Job: take up the end play of a bicycle's crank spindle with a light, steady push, somewhere between 5 and 40 N, so that nothing rattles and the bearings are not overloaded.

The part sits round the spindle, which is 30 mm across, in a pocket 33.6 mm across. It presses on a bearing shield at z = 0, whose flat face runs from 30.1 to 33 mm diameter, and on a flat plastic shim at z = 1.5. Frames vary, so that gap can be anything from 1.2 to 1.8 mm. It must never go solid and never come loose in that range.

Everything it touches turns with it. Some water and salt will reach it. One per crankset, 20,000 a year.

There is only 1.8 mm a side between spindle and pocket, too little for a coil spring with a useful wire in so short a gap. A waved ring fits. It measures 30.4 by 33.2 mm, about 0.2 mm clear on both sides.

I stamp it from 0.5 mm hard strip of 301 stainless spring steel and press three waves into it between dies. Stainless needs no coating that would crack at the crests.

Free height is 2.15 mm. In the 1.5 mm gap it is squeezed 0.65 mm; over the range of frames, 0.35 to 0.95 mm. Flat would be 0.5 mm, so it stays wavy. The usual wave-spring formula gives 190,000 x 1.4 x 0.5³ x 3⁴ / (3.9 x 31.8³), about 22 N/mm. So it pushes with about 14 N, and with 8 to 21 N at the ends of the range. This is still to be measured.

The model, in FreeCAD:

```python
"""Wave washer. Drawn at its free height, so its crests stand into shield and shim by what it is squeezed."""

import FreeCAD as App
import Part
from FreeCAD import Vector
from math import cos, radians, sin

STACK_D = 33.2
STACK_BORE = 30.4
WAVES = 3
WAVE_T = 0.5
WAVE_FREE = 2.15


def polar(radius, angle, z):
    return Vector(radius * cos(radians(angle)), radius * sin(radians(angle)), z)


def wave_face(d, bore):
    """The underside of the wave washer, whose middle is z = 0."""
    rise = (WAVE_FREE - WAVE_T) / 2
    edges = []
    for r in (d / 2, bore / 2):
        curve = Part.BSplineCurve()
        curve.interpolate(
            Points=[polar(r, a, rise * cos(radians(WAVES * a)) - WAVE_T / 2) for a in range(0, 360, 9)],
            PeriodicFlag=True,
        )
        edges.append(curve.toShape())
    return Part.makeRuledSurface(*edges)


washer = wave_face(STACK_D, STACK_BORE).extrude(Vector(0, 0, WAVE_T))

result = washer
Part.show(result)
```
